When an operator lifts the clutch of a valve drive into hand drive, something must hold it there until the motor next starts. That is the latch's job.

It swings on an 8 mm pin in the lifting fork, above the flat face of the worm wheel. The pin is 18 mm above that face in motor drive and 30 mm at full lift. The hand dogs begin to engage at 24.5 mm and need 4 mm of overlap. The clutch spring then presses down with about 130 N (3.3 N/mm × 39 mm).

A step 0.5 mm high in the wheel's face, arriving from either side, must knock the latch over. The wheel then turns beneath it, 52 turns a stroke.

Latch and righting spring share 6.5 mm along the pin; the spring's coils take 3 mm. Its legs reach from 6.3 to 13.3 mm from the pin's centre and close on two 2 mm pegs: one in the fork at 8 mm, one in the latch.

Oil-wetted. 300 a year.

The latch is a short strut that stands on the wheel. From pin to foot it is 29.2 mm, which gives the hand dogs 4.7 mm of overlap, and 29.2 − 0.5 − 24.5 = 4.2 mm where the foot stands on the low side of a step. A latch of 28.6 mm would do on the face, with 4.1 mm, but on the low side it would give only 3.6 mm, 0.4 mm less than asked.

Its reach over the rounded corner is 29.4 mm, so it swings upright under the fully lifted pin with 0.6 mm to spare. Play on the pin takes 0.1 mm from the overlap and from this gap, which leaves 4.1 mm on the low side and 0.5 mm under the pin.

The foot is 12 mm wide with 2.5 mm corner radii. The 7 mm flat between them keeps it standing, yet a push of about 130 × 3.5 / 29.2 = 16 N tips it. Once it is down, a round heel rides over the wheel's steps. The shape is symmetrical because the wheel may start either way.

It is laser cut from 3 mm C45, which leaves 0.5 mm of play beside the spring. The load is slight, 130 N on 30 mm² at the peg hole or 4 MPa, but the heel rubs on the wheel for every motor stroke, so I harden it to 45 HRC.

The peg hole is 11 mm from the pin, so its peg passes the fork's with 1 mm between them.

The part in build123d (millimetres):

```python
"""Latch. Springs upright under the lifted fork and props it. The worm wheel's step kicks it over, and then passes under its round heel."""

from build123d import *

LATCH_L = 29.2
LATCH_W = 12
LATCH_R = 2.5
LATCH_T = 3
PEG_D = 2
LATCH_PEG = 11
DOWN = (Align.CENTER, Align.CENTER, Align.MAX)


def bore(d, depth):
    Cylinder(d / 2, depth, align=DOWN, mode=Mode.SUBTRACT)


def latch_outline():
    with BuildSketch() as outline:
        Circle(7.5)
        Rectangle(LATCH_W, LATCH_L, align=(Align.CENTER, Align.MAX))
        fillet(outline.vertices().filter_by(lambda v: -10 < v.Y < -1), 4)
        fillet(outline.vertices().group_by(Axis.Y)[0], LATCH_R)
        Circle(4.1, mode=Mode.SUBTRACT)
    return outline.sketch


with BuildPart() as latch:
    extrude(latch_outline(), LATCH_T)
    with Locations((0, -LATCH_PEG, LATCH_T)):
        bore(PEG_D, LATCH_T)

result = latch.part
```
